Job: carry a quickly changeable wheel on a gearmotor's shaft. Distances run outward from the gearbox's face.

- Shaft: 3 mm, ending at 19.5 mm, with a flat from 3.5 mm to the end (2.5 mm over the flat).
- Collar on the shaft: 4.2 mm in diameter, its outer face at 2.04 mm.
- Two fixed screw heads, 4 mm in diameter, centred 5 mm off the axis and reaching out to 3.1 mm. Don't touch them.
- Wheel: from 5 to 15 mm, with a hexagon bore 12.9 mm across flats.

The motor stalls at 0.09 N m. A crash pushes the hub inboard with 50 N, and it must not slide along the shaft. Teams change wheels at the track with hand tools and should leave the hub where it is. Make 1,200 a year.

The hub has to stay put while wheels come and go, so it has its own lock on the shaft and a separate one for the wheel. It is turned from aluminium 6061-T6, with the 12.7 mm hexagon milled on.

An M3 thread at the wheel's middle takes a set screw onto the shaft's flat. Its flat point is 2 mm across, so at stall the screw's edge carries about 0.09 N m / 1 mm = 90 N. The wheel covers the screw.

In a crash a 5 mm boss, 1.66 mm long, stops on the collar. It passes between the screw heads and holds the 15.5 mm flange 0.6 mm clear of them.

The hexagon is 10.1 mm long for a 10 mm wheel. Beyond it, a groove of 11.9 x 1 mm takes a standard half-inch retaining ring, which pliers remove. The hexagon's outer corners are chamfered, so the wheel finds its way on.

The part in FreeCAD (millimetres):

```python
"""Hub: z runs outward from the flange's back, which lies 3.7 mm from the gearbox's face."""

import math

import FreeCAD as App
import Part
from FreeCAD import Vector

MOTOR_FACE_X = 42.5
PILOT_L = 1.5
SHAFT_D = 3
COLLAR_T = 0.5
RUNNING_PLAY = 0.04
TRACK = 105
WHEEL_W = 10
HEX_AF = 12.7
HUB_FLANGE_D, HUB_FLANGE_T, HUB_HEX_L, HUB_NOSE_D, HUB_NOSE_L, HUB_CHAMFER = 15.5, 1.3, 10.1, 12.6, 1, 0.3
RING_GROOVE_D = 11.9
RING_GROOVE_W = 1
HUB_L = HUB_FLANGE_T + HUB_HEX_L + RING_GROOVE_W + HUB_NOSE_L
HUB_Z = TRACK / 2 - WHEEL_W / 2 - HUB_FLANGE_T - MOTOR_FACE_X  # the flange's back, from the gearbox's face
HUB_BOSS_D, HUB_BOSS_L = 5, HUB_Z - PILOT_L - RUNNING_PLAY - COLLAR_T  # stops on the shaft's collar, and keeps the flange off the motor screws
SET_SCREW_Z = HUB_FLANGE_T + WHEEL_W / 2

flange = Part.makeCylinder(HUB_FLANGE_D / 2, HUB_FLANGE_T)
flange = flange.makeChamfer(HUB_CHAMFER, [e for e in flange.Edges if abs(e.CenterOfMass.z) < 1e-4])
boss = Part.makeCylinder(HUB_BOSS_D / 2, HUB_BOSS_L, Vector(0, 0, -HUB_BOSS_L))

hex_r = HEX_AF / 2 / math.cos(math.radians(30))
corners = [
    Vector(hex_r * math.cos(math.radians(60 * i)), hex_r * math.sin(math.radians(60 * i)), HUB_FLANGE_T)
    for i in range(6)
]
hexagon = Part.Face(Part.makePolygon(corners + corners[:1])).extrude(Vector(0, 0, HUB_HEX_L))

groove = Part.makeCylinder(RING_GROOVE_D / 2, RING_GROOVE_W, Vector(0, 0, HUB_FLANGE_T + HUB_HEX_L))
nose = Part.makeCylinder(HUB_NOSE_D / 2, HUB_NOSE_L, Vector(0, 0, HUB_L - HUB_NOSE_L))
hub = flange.multiFuse([boss, hexagon, groove, nose]).removeSplitter()
hub = hub.cut(Part.makeCylinder(SHAFT_D / 2, HUB_BOSS_L + HUB_L + 2, Vector(0, 0, -HUB_BOSS_L - 1)))

ends = [
    e for e in hub.Edges
    if abs(e.CenterOfMass.z + HUB_BOSS_L) < 1e-4 or abs(e.CenterOfMass.z - HUB_L) < 1e-4
]
hub = hub.makeChamfer(HUB_CHAMFER, ends)

# lead-in on the hexagon's corners
top = HUB_FLANGE_T + HUB_HEX_L
lead_in = Part.Face(Part.makePolygon([
    Vector(HEX_AF / 2 + 0.3, 0, top),
    Vector(HUB_FLANGE_D / 2, 0, top),
    Vector(HUB_FLANGE_D / 2, 0, top - (HUB_FLANGE_D - HEX_AF) / 2 + 0.3),
    Vector(HEX_AF / 2 + 0.3, 0, top),
]))
hub = hub.cut(lead_in.revolve(Vector(0, 0, 0), Vector(0, 0, 1), 360))

hub = hub.cut(Part.makeCylinder(1.5, HEX_AF, Vector(0, 0, SET_SCREW_Z), Vector(0, 1, 0)))  # M3

result = hub
Part.show(result)
```
